- Drives one rubber track of a pool robot at 38 rpm.
- Datum: the axle's end face, on its axis; outward is positive (mm).
- Track: inside radius 50, band from -24.5 to 13.5. Half-round lugs of radius 3 lie from -19.5 to 8.5, fifteen to a turn. During assembly the wheel is pushed into the slack track from the outer side.
- Axle: hexagon 10.5 across flats, from -9.2 to 0, with a 3.5 mm screw in its end.
- Bearing flange: 21.7 across, face at -9.5.
- Drive gear: pitch radius 31, teeth of 20°, outer face at -15.5, three 3.5 mm screws on a 19 mm radius.
- A fixed cover stands 1 mm outside the wheel's radius.
- Worst load: 5.7 N m from the gear into the track when it jams. Standing full of water on deck, about 33 N.
- Chlorinated water, sand; 80,000 a year.

Torque comes in through three screws and leaves through the lugs, so the axle's hexagon only turns the axle along. For the torque each screw carries 5.7 / 0.019 / 3 = 100 N. Nothing else holds the gear, so the screws also take the push on its teeth, 5.7 / 0.031 / cos 20° = 196 N, or 65 N each. Where the two line up, one screw carries 165 N. About seven lugs are engaged and share 5.7 / 0.051 = 112 N, some 16 N each.

Acetal keeps its size in water and lets wet rubber lugs slide in and out of their grooves. The wheel is injection moulded as a cup with 2.5 mm walls, fed on its axis so that it fills evenly and stays round.

Fifteen grooves, narrowing from 7.2 to 6.6 mm, take the 6 mm lugs. They end at 9.5, 1 mm past the lugs, and that end keeps the track from walking off outward. The grooves have flared mouths and the drum a 1.2 x 4 mm chamfer, so the wheel enters the track easily. Six thin ribs tie the rim to the hub, which stops 0.3 mm from the bearing's flange. A 15 mm hole in the dished face gives access to the axle screw.

The part in CadQuery (millimetres):

```python
"""Rear wheel."""

import math
import cadquery as cq

WALL = 2.5
DRAFT = 0.7
BOSS_D, PILOT_D, CLEAR_D = 8, 2.7, 3.9  # for ST3.5 thread-forming screws
REAR_R = 50
REAR_GROOVES = 15
WHEEL_LEAD = (1.2, 4)  # the chamfer that enters the track
TRACK_X = 123
TRACK_W = 38
LUG_R, LUG_W = 3, 28
WHEEL_IN, WHEEL_SEAT, WHEEL_HOLE_D = 114.5, 128.5, 15
AXLE_HEX = 10.5
BUSH_FLANGE = 1.5
BEARING_X = (97.5, 117.5)
GEAR_W = 8
OUTER_GEAR_X = 105
GEAR_SCREW_R = 19


def tan(degrees):
    return math.tan(math.radians(degrees))


def pin(d, start, end, draft=DRAFT):
    """A round boss or core pin of diameter d at its start, narrowing by the draft; a negative draft widens it."""
    length = end - start
    return cq.Solid.makeCone(d / 2, d / 2 - length * tan(draft), length, cq.Vector(0, 0, start))


def pilot(start, end, d=PILOT_D):
    """The cored hole for a thread-forming screw, with its lead-in."""
    depth = end - start
    return (
        cq.Workplane("XZ", origin=(0, 0, start))
        .polyline([(0, -0.1), (d / 2 + 0.5, -0.1), (d / 2 + 0.04, 0.4), (d / 2 + 0.04 - depth * tan(0.55), depth), (0, depth)])
        .close()
        .revolve(360, (0, 0), (0, 1))
        .val()
    )


def around(solid, radius, count):
    """Copies of a solid, evenly spaced about z."""
    return cq.Workplane("XY").polarArray(radius, 0, 360, count).eachpoint(lambda loc: solid.moved(loc))


def wheel_body(radius, depth):
    """The wheel's face and drum about z, with z = 0 on the axle's end."""
    low, rim, hole = WHEEL_IN - WHEEL_SEAT - depth, TRACK_X + TRACK_W / 2 - WHEEL_SEAT - depth, WHEEL_HOLE_D / 2 + depth
    radius -= 1.15 * depth
    lead, lead_l = WHEEL_LEAD
    edge = [(radius - 0.3 + 0.22 * depth, low)] if depth else [(radius - 0.3 - lead, low), (radius - 0.25, low + lead_l)]
    profile = (
        cq.Workplane("XZ")
        .moveTo(radius - 1.2, rim + 0.8)
        .spline([(0.7 * radius, rim + 2.5), (21, rim + 2.9), (14 + depth / 2, rim + 1.6), (hole + 1, rim)], includeCurrent=True)
    )
    for point in [(hole + 0.2, rim - 1), (hole, WALL - depth), (0, WALL - depth), (0, low), *edge, (radius, rim - 0.8)]:
        profile = profile.lineTo(*point)
    return profile.close().revolve(360, (0, 0), (0, 1))


radius = REAR_R
grooves = REAR_GROOVES

low, groove_end = WHEEL_IN - WHEEL_SEAT, LUG_W / 2 + 1 + TRACK_X - WHEEL_SEAT
hub_end = BEARING_X[1] + BUSH_FLANGE + 0.3 - WHEEL_SEAT
gear_end = OUTER_GEAR_X + GEAR_W - WHEEL_SEAT

rib_l, rib_w, rib_h = radius + 2 - 7, 1.1, 25
rib_growth = 2 * rib_h * tan(0.6)
rib = (
    cq.Workplane("XY", origin=(7 + rib_l / 2, 0, -7))
    .rect(rib_l, rib_w)
    .workplane(offset=rib_h)
    .rect(rib_l + rib_growth, rib_w + rib_growth)
    .loft(ruled=True)
    .val()
)

# hub, ribs and the backs of the grooves
inside = (
    cq.Workplane(obj=pin(17, hub_end, 1, draft=-DRAFT))
    .union(around(rib, 0, 6))
    .union(around(pin(2 * LUG_R + 4.6, low, 18, draft=-DRAFT), radius, grooves))
    .union(around(pin(BOSS_D - 1, gear_end, 18, draft=-DRAFT), GEAR_SCREW_R, 3))
    .intersect(wheel_body(radius, 1.6))
)

axle_hex = AXLE_HEX + 0.05
axle_socket = (
    cq.Workplane("XY", origin=(0, 0, low))
    .polygon(6, 2 * (axle_hex - 2 * low * tan(0.6)) / math.sqrt(3))
    .workplane(offset=-low)
    .polygon(6, 2 * axle_hex / math.sqrt(3))
    .loft(ruled=True)
)
screw_hole = cq.Workplane("XY", origin=(0, 0, -1)).circle(CLEAR_D / 2).extrude(WALL + 2)

result = (
    wheel_body(radius, 0)
    .cut(wheel_body(radius, WALL))
    .union(inside)
    .cut(around(pin(2 * LUG_R + 1.2, low - 1, groove_end), radius, grooves))
    .cut(around(pin(2 * LUG_R + 2.6, low, low + 3, draft=15), radius, grooves))  # lead-in for the lugs
    .cut(axle_socket)
    .cut(cq.Workplane(obj=pin(AXLE_HEX + 2.5, hub_end, hub_end + 2.5, draft=30)))
    .cut(screw_hole)
    .cut(around(pilot(gear_end, 12), GEAR_SCREW_R, 3))
)
```
